- Passes 295 W from ten heat-pipe legs to a fan's air stream, about 14 l/s with some 18 Pa available.
- Datum: underside, on the cooler's centre line; air flows toward +y, z up.
- Legs: 6 mm, x ±23; y −17.5, −6.5, 4.5, 15.5, 26.5. The stack slides down over them, and solder paste is then added by needle.
- A cover plate rests on top at z 80, dished to z 78.6 round the centre line. A nut and screw hang there, 6.8 mm wide, down to z 73.3.
- A brace is soldered underneath at |x| 20 to 29.5.
- Fan face: y −28.5. Rivet heads behind it reach y −24.9 at |x| 37.6 to 44.9 and lift out upward.
- Two fan guides, at x ±34.2, slide vertically and need a stop at y −21.
- Side covers: x ±46.
- Screwdriver shafts, 7 mm: x ±37.5, y 37.5.
- 50,000 stacks a year.

Forty fins of half-hard aluminium 1050, 0.4 mm thick at 2 mm pitch, fill the 80 mm height and give about 0.43 m². The 1.6 mm gaps cost about 13 Pa of friction; gaps of 1.1 mm would cost about 31 Pa, more than the fan has left at this flow.

One progressive die makes every fin, and folded edges hook each to the next and set the pitch. Collars of 6.2 mm surround the legs. Behind each leg a channel 2 mm wide lets the needle reach the whole height. Nickel plating takes the solder.

The front corners step back to y −21, which leaves 3.9 mm to the rivet heads. Folded edges there line up into two rails for the guides. The rear corners are cut off 4.1 mm from the screwdriver's axis. A 10 mm centre hole clears the nut; it runs through all fins so that they stay identical.

CAD program (CadQuery, mm):

```python
"""Fin stack."""

import math

import cadquery as cq

PIPES = 5
PIPE_SEAT = 6.2  # the collars leave 0.1 of solder round the pipe
LEG_PITCH = 11
LEG_X = 23
LEG_MIDDLE = 4.5
LEG_Y = [LEG_MIDDLE + LEG_PITCH * (i - (PIPES - 1) / 2) for i in range(PIPES)]
LEGS = [(x, y) for x in (-LEG_X, LEG_X) for y in LEG_Y]
FINS = 40
FIN_T = 0.4
FIN_PITCH = 2
FIN_W = 90
FIN_REAR = 32
FIN_FRONT, FIN_HOLE = -25.5, 10  # the hole clears the rivet nut
FIN_LOCKS = [(-20, -16), (20, 22.5), (23.5, 26)]  # folded edges, from y to y
PASTE_W, PASTE_REACH = 2, 5  # a channel behind each leg takes the solder paste needle
RAIL_Y, RAIL = -21, (32.5, 36)  # folded edges on which the fan guides slide, from x to x
STEP = [(27.5, FIN_FRONT, 1), (32, RAIL_Y, 0.5), (FIN_W / 2, RAIL_Y, 0.5)]  # front corners, clear of the rivet heads
TAIL = [(38, FIN_REAR, 2), (22, 44, 3)]  # rear edge, clear of the screwdriver


def both_sides(half):
    """Corners (x, y, radius) of a right half, followed by their mirror images."""
    return half + [(-x, y, r) for x, y, r in reversed(half)]


FIN_OUTLINE = both_sides([*STEP, (FIN_W / 2, FIN_REAR, 1), *TAIL])


def keyholes(wall=0):  # the collar runs on round the paste channel, where a fin die would leave it open
    """The legs' seats with their paste channels, grown by wall, through the whole stack."""
    r = PIPE_SEAT / 2 + wall
    w = PASTE_W / 2 + wall
    y = math.sqrt(r**2 - w**2)  # where the channel leaves the seat
    y_end = PASTE_REACH - PASTE_W / 2
    hole = (
        cq.Workplane("XY")
        .moveTo(w, y)
        .lineTo(w, y_end)
        .threePointArc((0, PASTE_REACH + wall), (-w, y_end))
        .lineTo(-w, y)
        .threePointArc((0, -r), (w, y))
        .close()
        .extrude(FINS * FIN_PITCH)
    )
    return cq.Workplane("XY").pushPoints(LEGS).eachpoint(hole.val())


fin = (
    cq.Workplane("XY")
    .polyline([(x, y) for x, y, r in FIN_OUTLINE])
    .close()
    .moveTo(0, 0)
    .circle(FIN_HOLE / 2)
    .extrude(FIN_T)
)
for x, y, r in FIN_OUTLINE:
    fin = fin.edges(cq.selectors.NearestToPointSelector((x, y, FIN_T / 2))).fillet(r)
fins = (
    cq.Workplane("XY")
    .pushPoints([(0, 0, i * FIN_PITCH) for i in range(FINS)])
    .eachpoint(fin.val())
)

stack = (
    cq.Workplane("XY")
    .center(0, RAIL_Y + FIN_T / 2)
    .rarray(sum(RAIL), 1, 2, 1)
    .rect(RAIL[1] - RAIL[0], FIN_T)
    .extrude(FINS * FIN_PITCH)
)
for y0, y1 in FIN_LOCKS:
    stack = stack.union(
        cq.Workplane("XY")
        .center(0, (y0 + y1) / 2)
        .rarray(FIN_W - FIN_T, 1, 2, 1)
        .rect(FIN_T, y1 - y0)
        .extrude(FINS * FIN_PITCH)
    )
stack = stack.union(keyholes(FIN_T))  # collars
stack = stack.union(fins).cut(keyholes())

result = stack
```
